The instrument tower of a bench evaporator needs a post at each rear corner. One part must serve both corners: 24 a year.

Heights are from the sill under it. The top rail lies at 661.2 mm. An M6 screw enters each end on the axis, 12 mm at most. The side panel and the tower's inner fittings lie 25.4 mm apart, and panels hide the corner. Their M3 screws enter about 5 mm, on the centreline of each face:

- left post, outer face: 323.6, 434.6, 640.6; inner: 24.6, 212.6, 323.6, 545.6, 604.6
- right post, outer face: 24.6, 212.6, 434.6, 640.6; inner: 323.6, 344.6, 604.6
- both, rear face: 24.6, 229.6, 279.6, 484.6, 640.6

At 258.9 an M6 screw ties a deck rail to the left post's outer face. Allow a quarter of 46 kg there, 113 N.

The side panels have no earth wires: they are earthed through their screws and the posts.

Two corners with different hole patterns would normally mean two posts. Here both side faces carry all eight M3 heights, so one post fits left or right and about half of those holes stay empty. The M6 hole for the deck rail is threaded right through.

The post is 25.4 mm square 6061-T6 bar, which fills the space between panel and fittings as it comes. It is sawn, squared to 661.2 mm and drilled. The ends must be square because sill and rail seat on them. Load does not set the section: 113 N on 645 mm² is 0.2 MPa, and as it hangs at the middle of the rail, 25.4 mm off the post's axis, bending adds about 1.1 MPa. 6061-T6 yields at about 275 MPa. What the section gives is room for threads, with 9.7 mm of metal beside each M6 end hole.

The end threads are 13.5 mm deep for screws that enter 12 mm. The M3 threads are 6.2 mm deep for screws that enter about 5 mm. Panels cover most of the post, so it is left bare. It must stay so: paint or anodising could break the side panel's earth.

The part in build123d (millimetres):

```python
"""Rear post."""

from functools import cache
from build123d import *

HEIGHT = 735
PANEL = 3.04
BAR = 25.4
FOOT_H = 20
BASE_T = 12.7
SILL_T = 12.7
FLOOR = FOOT_H + BASE_T
SILL_TOP = FLOOR + SILL_T
INSET = PANEL + BAR / 2
POST_TOP = HEIGHT - PANEL - BAR
DECK_Z, DECK_T = 335, 18
DECK_UNDER = DECK_Z - DECK_T
FRONT_SCREW_Z = (147, 258, 369, 480, 591, 686)
SIDE_SCREW_Z = (70, *FRONT_SCREW_Z[1:])
REAR_SCREW_Z = (325, 530, 686)
SERVICE_SCREW_Z = (70, 275)
SHELF_SCREW_Z = 650
CLAMP_SCREW_Z = (SIDE_SCREW_Z[2], 390)
PITCH = {2: 0.4, 2.5: 0.45, 3: 0.5, 4: 0.7, 5: 0.8, 6: 1, 8: 1.25, 10: 1.5, 12: 1.75}
UP = (0, 0, 1)
DOWN = (0, 0, -1)
RIGHT = (1, 0, 0)
LEFT = (-1, 0, 0)
BACK = (0, 1, 0)


def facing(way, x=0, y=0, z=0):
    """A place whose z points that way; on an upright face its y points up."""
    across = RIGHT if way in (UP, DOWN) else Vector(UP).cross(Vector(way))
    return Plane((x, y, z), x_dir=across, z_dir=way).location


def lifted(places, z):
    return [place * Pos(0, 0, z) for place in places]


CUT = Mode.SUBTRACT
STANDING = (Align.CENTER, Align.CENTER, Align.MIN)
HERE = [Location()]


def disc(d, z0, z1, places=HERE, mode=Mode.ADD):
    with Locations(*lifted(places, (z0 + z1) / 2)):
        Cylinder(d / 2, abs(z1 - z0), mode=mode)


def drill(d, places, depth):
    disc(d, -depth, 0, places, CUT)


def tap(m, places, screw):
    """Blind tapped holes for screws of that length: the thread goes 1.5 pitches past the tip, the drill 3."""
    drill(m, places, screw + 1.5 * PITCH[m])
    drill(round(m - PITCH[m] + 0.01, 1), places, screw + 3 * PITCH[m])


def post(top, faces, heights):
    """A length of square bar, tapped M6 at both ends and M3 in the faces named."""
    Box(BAR, BAR, top - SILL_TOP, align=STANDING)
    tap(6, [facing(DOWN), Pos(0, 0, top - SILL_TOP)], 12)
    panel_holes(faces, heights)


def panel_holes(faces, heights):
    tap(3, [facing(way, z=z - SILL_TOP) * Pos(0, 0, INSET) for way in faces for z in heights], 8.5)


def tower_post(face, heights, *more):
    with BuildPart() as piece:
        post(POST_TOP, (LEFT, RIGHT), (*SIDE_SCREW_Z, SHELF_SCREW_Z, *more))
        panel_holes([face], heights)
        drill(6, [facing(LEFT, -BAR / 2, 0, DECK_UNDER - BAR / 2 - SILL_TOP)], BAR)  # M6 through, for the deck rail
    return piece.part


@cache
def make_rear_post():
    return tower_post(BACK, SERVICE_SCREW_Z + REAR_SCREW_Z, CLAMP_SCREW_Z[1])


result = make_rear_post()
```
